In a plate imager, a carriage runs sideways along a beam held at one end. This part joins that end and the carriage's motor to a saddle that moves front to back.
- Datum: the motor's axis where it crosses P, the saddle's right face.
- Saddle: 26 mm wide, centred 17 mm in front, 35.5 to 59.5 mm below.
- Beam: ends at P, 18 to 47 mm in front, 5 to 11 mm below. A 6 mm rib at its rear rises to 4 mm above.
- Motor: right of P, 42.3 mm square, 22 mm pilot, M3 threads on a 31 mm square.
- Carriage: underside 5 mm above, rear edge 23 mm in front. Its bearing block stops at P.
- Door: 24 mm above.
- Cable mount: one M3 screw, motor side, 21 mm in front, 29.5 mm below.
- Load: a 100 N hand, 137 mm left of P and 135 mm in front.
- 200 a year.

Saddle and beam both end at P, with the motor just beyond, so a flat 5 mm plate can join all three. It is milled from 6061, with outline and holes in one set-up.

The carriage shapes its top. In front the plate ends 1 mm below the carriage. The tall part behind the motor's face begins 1.5 mm behind the carriage's rear edge. The plate's inner face also stops the bearing block.

The three beam screws are countersunk, because the motor partly covers one of them. Four M3 screws hold the saddle, and one tapped hole takes the cable mount.

A hand on the carriage bends the plate with 100 x 139.5 = 13,950 N mm. Just above the saddle it is 30 mm wide, with a section modulus of 30 x 5² / 6 = 125 mm³, so the stress is 112 MPa. The load also lies 118 mm in front of the saddle, which adds 11,800 / 750 = 16 MPa. 6061-T6 yields at about 275 MPa.

CAD program (OpenSCAD, mm):

```openscad
// Stage post. X runs right, Y to the rear and Z up; the brief's datum is at [80, -9, 88.5].

$fn = 96;
eps = 0.01;

SIDES = [-1, 1];
M3 = 3;
M3_CLEARANCE = 3.4;

MOTOR_HOLES = 31;
MOTOR_PILOT = 22;
RAIL_H = 10;
SADDLE_Y = -26;
X_RAIL_Y = -44;
X_SCREW_Y = -9;
X_SCREW_Z = 88.5;
CARRIAGE_Z = 93.5;
POST_X = 80;
POST_T = 5;
POST_R = 3.1;

// Places on the post, as [y, z]
SADDLE = [SADDLE_Y, 0];
BEAM = [X_RAIL_Y, CARRIAGE_Z - RAIL_H];
BEAM_SCREWS = [[-7, -3], [5, -3], [14, 4.5]];
POST_SCREWS = [for (s = SIDES, z = [34, 48]) [s * 9, z]];
X_MOTOR = [X_SCREW_Y, X_SCREW_Z];
LOOP_MOUNT = [-20, 59];
LOOP_SCREW = [-10, 0];  // the cable mount's screw, measured from its tie

function corners(x, y) = [for (i = SIDES, j = SIDES) [i * x / 2, j * y / 2]];

module outline() {
    offset(r = POST_R) offset(r = -2 * POST_R) offset(delta = POST_R)
        polygon([
            [-40, 29], [-12, 29], [-12, 52], [13, 66], [13, 110],
            [-30.5, 110], [-30.5, 92.5], [-56, 92.5], [-56, 72], [-40, 52]
        ]);
}

// A hole through the post's thickness.
module hole(d) {
    translate([0, 0, -eps])
        cylinder(d = d, h = POST_T + 2 * eps);
}

// Clearance holes under screw heads, countersunk for ISO 10642 if sunk.
module clear(places, sunk = false) {
    head_r = 1.15 * M3;
    for (place = places)
        translate(place) {
            hole(M3_CLEARANCE);
            if (sunk)
                translate([0, 0, POST_T - head_r])
                    cylinder(r1 = 0, r2 = head_r + eps, h = head_r + eps);
        }
}

module post() {
    // Drawn flat: x runs along Y, y along Z and the thickness along X
    translate([POST_X, 0, 0])
        rotate([90, 0, 90])
            difference() {
                linear_extrude(height = POST_T) outline();
                translate(X_MOTOR) {
                    hole(MOTOR_PILOT + 0.1);
                    clear(corners(MOTOR_HOLES, MOTOR_HOLES));
                }
                translate(SADDLE) clear(POST_SCREWS);
                translate(BEAM) clear(BEAM_SCREWS, sunk = true);
                translate(LOOP_MOUNT + LOOP_SCREW) hole(3);
            }
}

post();
```
